Weather cover for the electronics at a drone's tail. Datum: the deck's top face, x rearward from the aircraft's centre, in mm.

- Units up to 20 tall stand on the deck, out to y ±122 and x 334.
- Foam tape on the deck, 5 high when pressed, seals the edge ahead of x 289. The frame fills everything below it there.
- Behind x 289 the cover hangs past the deck to about z −55, outside a tray below.
- Two posts at x 256, y ±155, 45 tall, tapped M3.
- A hose opening at x 240 to 272, y ±38, must stay outside the cover, open from above.
- An arm leaves at the tail through a rubber baffle 72 wide at x 394, whose top is at z 25.
- Room ends at x 425.
- Rain, sun, knocks; 250 a year.

At 250 a year, a shell some 160 mm long and 356 mm wide suits vacuum forming over one tool. ASA keeps its colour and toughness in sunlight. The wall is 2 mm, and the sides lean 3° so the shell lifts off the tool.

The roof is flat at z 47, so its inside rests on the 45 mm posts. Two 3.4 mm holes take the screws. A recess in the front, with walls sloping 14°, runs back to x 278 and leaves the hose opening outside. The tail's corners have a 72 mm radius and the top edge 9 mm, which helps the sheet draw evenly.

After forming, a router trims the rest. Ahead of x 289 the edge is cut level at z 5, onto the foam. Behind it the skirt starts at z −55 and rises 8° toward the tail. A notch 72.4 mm wide fits over the baffle.

CAD program (FreeCAD, mm):

```python
"""Rear cover. The deck's top face lies at z = 651 here; x and y are the brief's."""

import math
import FreeCAD as App
import Part
from FreeCAD import Vector

ARM_Z = 614  # axis of the side arms, and middle of the frame
END_STATION = (499, 641)
END_RISE = 8
FRAME_H, DECK_T = 70, 2
COVER_SCREW = {"front": (186, 150), "rear": (256, 155)}
COVER_WALL, COVER_DRAFT, COVER_Y, SKIRT_Z, NOTCH_X, NOTCH_Z = 2, 3, 178, 596, 289, 656
REAR_BACK, REAR_TAIL, REAR_TOP, REAR_CORNER_R, REAR_R = 238, 397, 698, 72, 9
RECESS = (68, 46, 278, 14)  # at the deck: half width 30 ahead of REAR_BACK, half width at the end plus 12, and x of the end; then the slope of its walls
SKIRT_RISE = {"front": 4, "rear": 8}
BAFFLE_W = 72
BAFFLE_UP = 50
BAFFLE_R = 5
BAFFLE_X = {"front": 403, "rear": 394}
BAFFLE_GAP = BAFFLE_W + 0.4
CLEAR = {3: 3.4, 4: 4.5, 5: 5.5, 6: 6.6, 8: 8.4}
Z = Vector(0, 0, 1)
BOTH = (1, -1)


def cos(degrees):
    return math.cos(math.radians(degrees))


def tan(degrees):
    return math.tan(math.radians(degrees))


ROOF_Z = ARM_Z + FRAME_H / 2
DECK_Z = ROOF_Z + DECK_T


def end_axis_z(x):
    return END_STATION[1] - (END_STATION[0] - x) * tan(END_RISE)


def bore(piece, at, along, diameter, depth):
    """Cuts a round hole in the piece."""
    return piece.cut(Part.makeCylinder(diameter / 2, depth, at, along))


def outline(points, z):
    """A wire of one closed outline, at height z."""
    return Part.makePolygon([Vector(x, y, z) for x, y in [*points, points[0]]])


def mirrored(points):
    """Half an outline, completed across y = 0."""
    return [*points, *((x, -y) for x, y in reversed(points))]


def rear_plan(inset, back, z):
    """The edges of the cover's plan at height z, counterclockwise."""
    side, tail, radius = COVER_Y - inset, REAR_TAIL - inset, REAR_CORNER_R - inset
    x, y = tail - radius, side - radius
    reach = radius * cos(45)
    a, b, c = Vector(back, -side, z), Vector(x, -side, z), Vector(tail, -y, z)
    d, e, f = Vector(tail, y, z), Vector(x, side, z), Vector(back, side, z)
    return [
        Part.makeLine(a, b),
        Part.Arc(b, Vector(x + reach, -y - reach, z), c).toShape(),
        Part.makeLine(c, d),
        Part.Arc(d, Vector(x + reach, y + reach, z), e).toShape(),
        Part.makeLine(e, f),
        Part.makeLine(f, a),
    ]


def drafted_block(inset, back, z, height):
    """The plan raised by height, all its sides leaning in by the draft."""
    lean = height * tan(COVER_DRAFT)
    low = rear_plan(inset, back, z)
    high = rear_plan(inset + lean, back + lean, z + height)
    faces = [Part.Face(Part.Wire(low)), Part.Face(Part.Wire(high))]
    for under, over in zip(low, high):
        a, b = [v.Point for v in under.Vertexes]
        d, c = [v.Point for v in over.Vertexes]
        if isinstance(under.Curve, Part.Circle):
            faces.append(Part.makeLine(a, d).revolve(under.Curve.Center, Z, 90))
        else:
            faces.append(Part.Face(Part.makePolygon([a, b, c, d, a])))
    return Part.Solid(Part.Shell(faces))


def recess_foot(grow, z):
    """The recess's outline at height z, with its sides moved out by grow."""
    mouth, end, end_x, _ = RECESS
    start_x = REAR_BACK - 30
    slant = (mouth - (end - 12)) / (end_x - start_x)

    def half_width(x):
        return mouth - slant * (x - start_x) + grow * math.hypot(1, slant)

    return outline(mirrored([(x, half_width(x)) for x in (start_x - grow, end_x + grow)]), z)


def rear_form(inset):
    """The rear cover as a solid: its outside at inset 0, the room in it at the wall's thickness."""
    slope = RECESS[3]
    shift = inset * (1 - 2 * tan(COVER_DRAFT))
    form = drafted_block(shift, REAR_BACK - 3 + shift, SKIRT_Z - 2 * inset, REAR_TOP - SKIRT_Z + inset)
    grow = inset / cos(slope) - (DECK_Z - SKIRT_Z + 5) * tan(slope)
    rise = REAR_TOP - SKIRT_Z + 10
    form = form.cut(Part.makeLoft([recess_foot(grow + up * tan(slope), SKIRT_Z - 5 + up) for up in (0, rise)], True, True))

    # inner corners of the recess
    corners = [e for e in form.Edges if e.BoundBox.ZLength > 50 and REAR_BACK + 8 < e.CenterOfMass.x < REAR_TAIL - REAR_CORNER_R - 10]
    form = form.makeFillet(REAR_R + inset, corners)
    # upright edges of the back
    corners = [e for e in form.Edges if e.BoundBox.ZLength > 50 and e.CenterOfMass.x < REAR_BACK + 8]
    form = form.makeFillet(REAR_R + 2 - inset, corners)
    # rim of the top
    rim = [e for e in form.Edges if e.CenterOfMass.z > REAR_TOP - inset - 0.1]
    return form.makeFillet(REAR_R - inset, rim)


def baffle_top(end):
    return round(end_axis_z(BAFFLE_X[end]) + BAFFLE_UP, 1)


def trim_cover(cover, end):
    """Trims the cover round the frame, along the skirt's rising edge, and over the arm's baffle."""
    cover = cover.cut(Part.makeBox(NOTCH_X, 3 * COVER_Y, 2 * FRAME_H, Vector(0, -1.5 * COVER_Y, NOTCH_Z - 2 * FRAME_H)))

    y, bottom = -1.5 * COVER_Y, SKIRT_Z - 2 * FRAME_H
    climb = NOTCH_X * tan(SKIRT_RISE[end])
    below = Part.makePolygon([
        Vector(0, y, bottom),
        Vector(2 * NOTCH_X, y, bottom),
        Vector(2 * NOTCH_X, y, SKIRT_Z + climb),
        Vector(0, y, SKIRT_Z - climb),
        Vector(0, y, bottom),
    ])
    cover = cover.cut(Part.Face(below).extrude(Vector(0, 3 * COVER_Y, 0)))

    notch = Part.makeBox(24, BAFFLE_GAP, 2 * FRAME_H, Vector(BAFFLE_X[end] - 12, -BAFFLE_GAP / 2, baffle_top(end) - 2 * FRAME_H))
    notch = notch.makeFillet(BAFFLE_R, [e for e in notch.Edges if e.BoundBox.XLength > 1])
    cover = cover.cut(notch)

    for side in BOTH:
        cover = bore(cover, Vector(COVER_SCREW[end][0], side * COVER_SCREW[end][1], DECK_Z), Z, CLEAR[3], FRAME_H)
    return cover


cover = rear_form(0).cut(rear_form(COVER_WALL))
cover = trim_cover(cover, "rear")

result = cover.removeSplitter()
Part.show(result)
```
